A link at a robot's elbow passes the levelling force from one rod to the next. It turns on a 25 mm stub shaft with two taper roller bearings, 25 x 47 x 15 mm. From that axis, the rear rod's 12 mm pin stands at 200 mm, 27.5° above level to the rear; the front rod's at 165 mm, 41° above level to the front. Along the axis, measured outwards from the bearings' inner shoulder, the rear rod runs at -32 mm and the front rod at -46 mm; spacers end at -4 mm, and the lower arm fills everything inside -8 mm. The hub also houses a lip seal, 35 x 47 x 4.5 mm, on the bearings' inner side, and on their outer side a lock nut and a sealing cap, 47 x 4 mm, which ends at 45 mm. The rods load it with up to 1 kN and 1.5 kN, both ways. Any twist tilts the gripper. It rides on the arm, so weight counts. 300 a year, indoors.

Three points joined by three bars make the lightest stiff frame in its own plane. It is sand cast in A356, since it is carried by the arm.

The rods set the real difficulty: they pull 34 and 48 mm beside the frame, so it bends out of its plane. The lower arm blocks the inner side, so each bar, about 25 mm wide and 11.5 mm thick, gets a rib of 10 x 22 mm on the outer side. That raises its bending stiffness about fifteen times. It also moves the section's middle 7 mm outwards, so the front rod's lever grows to 55.5 mm. If one bar took the whole 1.5 kN × 55.5 mm = 83 N m, the bending stress at the full rib would be about 36 MPa. The highest stress is beside the front pin's boss, where the rib is only 8 mm high and the two bars are still one, about 37 mm wide: 1.5 kN × 51 mm = 76 N m gives about 50 MPa there. A356 aged to T6 yields at about 165 MPa and bears about 60 MPa in endless reversal, so it holds, but with little to spare if every stroke reached the full load.

The hub is 51 mm long. A 4 mm rib between the bearing seats takes the preload from both outer rings. The pin bosses are faced to the spacers' plane, and the pin holes are reamed, as their distances decide how level the gripper stays.

CAD program (CadQuery, mm):

```python
"""Elbow link. The origin lies on the bearings' axis, -x is the front and z is up; y runs outwards, with the bearings' inner shoulder at y = 144."""

import math
import cadquery as cq

REAR_LEVER, REAR_LEVER_ANGLE = 200, 27.5  # short side of the rear parallelogram
FRONT_LEVER, FRONT_LEVER_ANGLE = 165, 139  # short side of the front parallelogram
REAR_ROD_Y = 112
STOCK, DRAFT = 2.5, 1.2  # on castings


def polar(radius, angle, centre=(0, 0)):
    return centre[0] + radius * math.cos(math.radians(angle)), centre[1] + radius * math.sin(math.radians(angle))


REAR_PIN, FRONT_PIN = polar(REAR_LEVER, REAR_LEVER_ANGLE), polar(FRONT_LEVER, FRONT_LEVER_ANGLE)
BEARING_GRIP = 0.03
BRACKET_Y = 72
BRACKET_THICK = 12
LINK_NEAR, LINK_FAR, LINK_BAR, LINK_HUB_R, LINK_HUB_Y, LINK_BOSS_R, LINK_SAG = 140, 152, 25, 33, (138, 189), 16, (35, 84)
LINK_BEARING_Y, LINK_BEARING_WIDE, LINK_RIB = 144, 15, 4
LINK_SPINE_WIDE, LINK_SPINE_HIGH = 10, 22  # a rib behind each bar: the rods pull beside the frame's plane, and its bending would tilt the gripper
BALL_WIDE = 16
PIN_D = 12
LONG_BOSS, SHORT_BOSS = 20, BRACKET_THICK
SHORT_SPACER = REAR_ROD_Y - BALL_WIDE / 2 - BRACKET_Y - BRACKET_THICK
LINK_REAR_Y = REAR_ROD_Y + BALL_WIDE / 2 + SHORT_SPACER
LINK_RIB_Y = LINK_BEARING_Y + LINK_BEARING_WIDE
LINK_PARTING, LINK_FRAME_Y = LINK_NEAR + 2, LINK_NEAR + 0.5


def upright(wire, y):
    """Stands a flat outline up in the xz plane at y."""
    return wire.moved(cq.Location((0, y, 0), (1, 0, 0), 90))


def drafted(outline, start, end):
    """Draws an outline along y from start to end; it narrows by the draft."""
    return (
        cq.Workplane("XZ", origin=(0, start, 0))
        .add(upright(outline, start))
        .toPending()
        .extrude(start - end, taper=DRAFT)
    )


def rounded(points, radii):
    """A polygon with rounded corners; radii has one number for each corner."""
    face = cq.Face.makeFromWires(cq.Wire.makePolygon([cq.Vector(*p) for p in points], close=True))
    for point, r in zip(points, radii):
        if r:
            corner = min(face.Vertices(), key=lambda v: (v.Center() - cq.Vector(*point)).Length)
            face = face.fillet2D(r, [corner])
    return face.outerWire()


def disc(radius, centre=(0, 0)):
    return cq.Wire.makeCircle(radius, cq.Vector(*centre), cq.Vector(0, 0, 1))


def both_ways(outline, near, far):
    """Draws an outline to both sides of the parting, along y."""
    return drafted(outline, LINK_PARTING, near).union(drafted(outline, LINK_PARTING, far))


def link_spine():
    start, end = LINK_FAR - 1, LINK_FAR + LINK_SPINE_HIGH
    narrowing = (end - start) * math.tan(math.radians(DRAFT))
    middle = rounded([polar(1, FRONT_LEVER_ANGLE + 90, FRONT_PIN), (0, 0), REAR_PIN, LINK_SAG], (2, 20, 2, 300))
    outside = middle.offset2D(LINK_SPINE_WIDE / 2)[0]
    inside = middle.offset2D(-LINK_SPINE_WIDE / 2 - 4)[0].offset2D(4)[0]
    body, opening = [
        cq.Solid.makeLoft([upright(wire, start), upright(wire.offset2D(change, "intersection")[0], end)])
        for wire, change in ((outside, -narrowing), (inside, narrowing))
    ]
    return cq.Workplane(obj=body).cut(cq.Workplane(obj=opening)).faces(">Y").edges().fillet(2)


def joins_hub(edge):
    """Whether an edge is a rounded one where the frame and its ribs run into the hub, beyond the parting."""
    if edge.Center().y < LINK_PARTING + 0.01 or edge.BoundingBox().ymax > LINK_HUB_Y[1]:
        return False
    ends = edge.startPoint(), edge.endPoint()
    # of the frame's side walls, only the lower rear one is rounded into the hub
    if min(p.y for p in ends) < LINK_PARTING + 0.01 and edge.Center().x < LINK_HUB_R - 3:
        return False
    slope = math.tan(math.radians(DRAFT))
    return all(abs(math.hypot(p.x, p.z) - LINK_HUB_R + (p.y - LINK_PARTING) * slope) < 0.01 for p in ends)


def elbow_link_casting():
    half = LINK_BAR / 2
    frame = rounded(
        [polar(half, FRONT_LEVER_ANGLE + 90, FRONT_PIN), (-18, -12), (16, -7), polar(half, REAR_LEVER_ANGLE - 90, REAR_PIN), (REAR_PIN[0], REAR_PIN[1] + half),
         (LINK_SAG[0], LINK_SAG[1] + half), (FRONT_PIN[0], FRONT_PIN[1] + half)],
        (0, 0, 0, 0, 0, 300, 0),
    )
    link = both_ways(frame, LINK_FRAME_Y, LINK_FAR)
    window = rounded([(-92, 88), (0, 14), (111, 74), (LINK_SAG[0], LINK_SAG[1] - half)], (2.5, 30, 2.5, 300))
    link = link.cut(drafted(window, LINK_FAR, LINK_NEAR))

    spine = link_spine()
    foot = spine.val()
    link = (
        link.union(spine)
        .edges()
        .filter(lambda e: abs(e.Center().y - LINK_FAR) < 0.001 and e.distance(foot) < 0.001)
        .fillet(2)
    )
    for pin, face in ((FRONT_PIN, LINK_NEAR + LONG_BOSS), (REAR_PIN, LINK_FAR)):  # the ribs run out to each boss's face
        r, high = LINK_BOSS_R + 3, LINK_HUB_Y[1] - face
        cone = cq.Solid.makeCone(r, r + high * math.tan(math.radians(50)), high, cq.Vector(pin[0], face, pin[1]), cq.Vector(0, 1, 0))
        link = link.cut(cq.Workplane(obj=cone))

    link = link.union(both_ways(disc(LINK_HUB_R), LINK_HUB_Y[0] - STOCK, LINK_HUB_Y[1] + STOCK))
    link = link.edges().filter(joins_hub).fillet(2)
    link = link.union(both_ways(disc(LINK_BOSS_R, FRONT_PIN), LINK_NEAR - STOCK, LINK_NEAR + LONG_BOSS + STOCK))
    return link.union(both_ways(disc(LINK_BOSS_R, REAR_PIN), LINK_REAR_Y - STOCK, LINK_FAR + STOCK))


def cutter(d, start, end, centre=(0, 0)):
    """A round cutter along y from start to end."""
    return cq.Workplane("XZ", origin=(0, start, 0)).center(*centre).circle(d / 2).extrude(start - end)


link = elbow_link_casting()

# round faces, cut down to their levels
for d, near, far, centre in (
    (72, *LINK_HUB_Y, (0, 0)),
    (36, LINK_NEAR, LINK_NEAR + LONG_BOSS, FRONT_PIN),
    (36, LINK_REAR_Y, LINK_REAR_Y + SHORT_BOSS, REAR_PIN),
):
    link = link.cut(cutter(d, near - STOCK - 1, near, centre)).cut(cutter(d, far, far + STOCK + 1, centre))

# bearing seats with their lead-in chamfers, and the rib between them
seat_r, bore_r, lead = (47 - BEARING_GRIP) / 2, 42 / 2, 0.5
bore = (
    cq.Workplane("XY")
    .polyline([
        (0, LINK_HUB_Y[0]),
        (seat_r + lead, LINK_HUB_Y[0]),
        (seat_r, LINK_HUB_Y[0] + lead),
        (seat_r, LINK_RIB_Y),
        (bore_r, LINK_RIB_Y),
        (bore_r, LINK_RIB_Y + LINK_RIB),
        (seat_r, LINK_RIB_Y + LINK_RIB),
        (seat_r, LINK_HUB_Y[1] - lead),
        (seat_r + lead, LINK_HUB_Y[1]),
        (0, LINK_HUB_Y[1]),
    ])
    .close()
    .revolve(360, (0, 0, 0), (0, 1, 0))
)
link = link.cut(bore)

# pin holes
link = link.cut(cutter(PIN_D, LINK_NEAR, LINK_NEAR + LONG_BOSS, FRONT_PIN))
link = link.cut(cutter(PIN_D, LINK_REAR_Y, LINK_REAR_Y + SHORT_BOSS, REAR_PIN))

result = link
```
